- Leads twelve cables, a 34 mm bundle, down through the middle of a robot's turning joint and keeps the joint's grease away from them.
- Heights are from the floor of the turret's well, z = 0.
- Turret: a 45 mm bore from z 0 down to -18; the tube is fixed here and turns with it.
- Below that: a hollow gear shaft of 49 mm bore, turning round the tube at up to 1465 rpm.
- Fixed base: a 45 x 62 x 8 shaft seal between z -109 and -117, in which the tube turns by ±170° at up to 149°/s.
- Water in the well runs off by an 8 mm drain, whose top lies at z 5.
- Rubber inserts plug into both ends.
- One per robot, 300 a year.

Two diameters squeeze this part: the cables want a wide bore, and the gear shaft leaves 49 mm. A 41 mm bore with a 2 mm wall gives 45 mm outside, which fits the seal and keeps 2 mm of air to the shaft.

I turn it from seamless C45 tube and grind the long end, where the seal's lip runs. That end starts with a taper, 0.8 mm in over 3 mm, so that it enters the lip without cutting it.

A collar, 50 mm across and 3 mm thick, rests on the well's floor and sets the depth. The tube reaches 116.5 mm below it, through the lip and 0.5 mm short of the seal's lower face. It is bonded over the 18 mm of turret bore. Its mouth stands 12 mm above the floor, 7 mm over the top of the drain.

The model, in build123d:

```python
"""Cable tube, upright, with z = 0 at its lower end; the well's floor, the brief's z = 0, lies at 116.5 here.
TOP_Z and DECK_Z (the well's floor) are heights over the robot's underside."""

from build123d import *

FIT = 0.03
LEAD = 0.5


def revolved(points):
    """A solid about z from (radius, z) points."""
    return Solid.revolve(Face(Wire.make_polygon([(r, 0, z) for r, z in points])), 360, Axis.Z)


def broken(points, size=LEAD):
    """A closed, anticlockwise turning profile with its outside corners chamfered."""
    out = []
    for a, b, c in zip(points[-1:] + points, points, points[1:] + points[:1]):
        u, v = Vector(*b) - Vector(*a), Vector(*c) - Vector(*b)
        if b[0] and u.normalized().cross(v.normalized()).Z > 0.9 and min(u.length, v.length) > 2.1 * size:
            out += [tuple(Vector(*b) - u.normalized() * size)[:2], tuple(Vector(*b) + v.normalized() * size)[:2]]
        else:
            out.append(b)
    return out


RV_RECESS = 4
TOP_Z = 327
J1_FACE = TOP_Z - RV_RECESS
DECK_Z = 432
TUBE_D, TUBE_BORE, TUBE_COLLAR, TUBE_SEAL = 45, 41, 50, (45, 62, 8)  # the cable tube is bonded into the turret and turns in a seal in the top plate
TUBE_Z, TUBE_TOP = J1_FACE - TUBE_SEAL[2] + 0.5, DECK_Z + 12  # its mouth lies above the drain of the well
TUBE_LENGTH, TUBE_STEP, TUBE_SEAT = TUBE_TOP - TUBE_Z, DECK_Z - TUBE_Z, TUBE_D - FIT
TUBE_PROFILE = broken([(TUBE_BORE / 2, 0), (TUBE_SEAT / 2 - 0.8, 0), (TUBE_SEAT / 2, 3), (TUBE_SEAT / 2, TUBE_STEP), (TUBE_COLLAR / 2, TUBE_STEP), (TUBE_COLLAR / 2, TUBE_STEP + 3), (TUBE_D / 2, TUBE_STEP + 3),
                       (TUBE_D / 2, TUBE_LENGTH), (TUBE_BORE / 2, TUBE_LENGTH)])

with BuildPart() as tube:
    add(revolved(TUBE_PROFILE))

result = tube.part
```
